A furnace lid hangs from its lift arm on M16 rods, and two of these rods need a seat, one on each side of the arm, 30 mm in from the upright inner face of the arm's steel side. Each rod's nuts bear on a washer 50 mm across, whose seat lies 25 mm below the top edge of that 120 mm high side, and the rod must be free to shift 5 mm each way so that the lid can be centred. If the ram pushes with its full force against a lid that is still clamped, each seat takes about 4 kN downward; it works in a dry heat treatment shop, and 60 are needed a year.

The seat has to reach 30 mm out from the arm, let the rod shift and carry 4 kN. A plain piece of S235 flat bar does this: 60 x 15 mm bar, sawn 60 mm long, drilled once, bevelled at one end and welded to the arm by that end.

The hole is 26 mm, which gives the 16 mm rod its 5 mm each way. The washer still covers the hole at full shift. Its edge is then 25 + 5 = 30 mm from the hole's centre, so a 60 mm square plate just keeps it fully supported.

Toward the arm, that edge just touches the arm's face, so no weld may stand above the seat: a 5 mm fillet there would take up the whole 5 mm of shift. A square end would leave no room for a flush weld, so the top edge of the welded end has a 6 mm bevel at 45 degrees, which is filled and ground flush with the seat; a 5 mm fillet goes along the underside. The free end stays square, as the washer needs its full seat there, and the same piece serves the arm's other side when it is turned half round.

The plate is a short cantilever. With the rod shifted outward the lever is 35 mm, and the stress at the arm's face is 4000 x 35 / (60 x 15² / 6) = 62 MPa, about a quarter of the steel's yield. The weld in the bevel lies 12 mm over the underside, and takes 4000 x 35 / 12 = 11.7 kN on 60 x 6 mm, or 32 MPa. Paint is enough protection in a dry shop.

CAD program (FreeCAD, mm):

```python
"""Hanger lug.

The origin is the hole's centre on the underside. The washer's seat is at z = 15,
and the bevelled end at y = 30 is welded to the arm's inner face.
On the arm's other side the lug is turned half round.
"""

import FreeCAD as App
import Part
from FreeCAD import Vector

ARM_T = 8
ARM_HALF = 190
ARM_INSIDE = ARM_HALF - ARM_T
BRIDGE_W = 60
BRIDGE_T = 15
HANGERS = [(-295, 0), (30, -152), (30, 152)]
HANGER_HOLE = 26
BEVEL = 6  # at 45 degrees, for a weld that is ground flush with the seat

length = 2 * (ARM_INSIDE - HANGERS[2][1])

lug = Part.makeBox(BRIDGE_W, length, BRIDGE_T, Vector(-BRIDGE_W / 2, -length / 2, 0))
welded_edge = [e for e in lug.Edges if e.CenterOfMass.y > length / 2 - 1 and e.CenterOfMass.z > BRIDGE_T - 1]
lug = lug.makeChamfer(BEVEL, welded_edge)
bore = Part.makeCylinder(HANGER_HOLE / 2, BRIDGE_T)

result = lug.cut(bore)
Part.show(result)
```
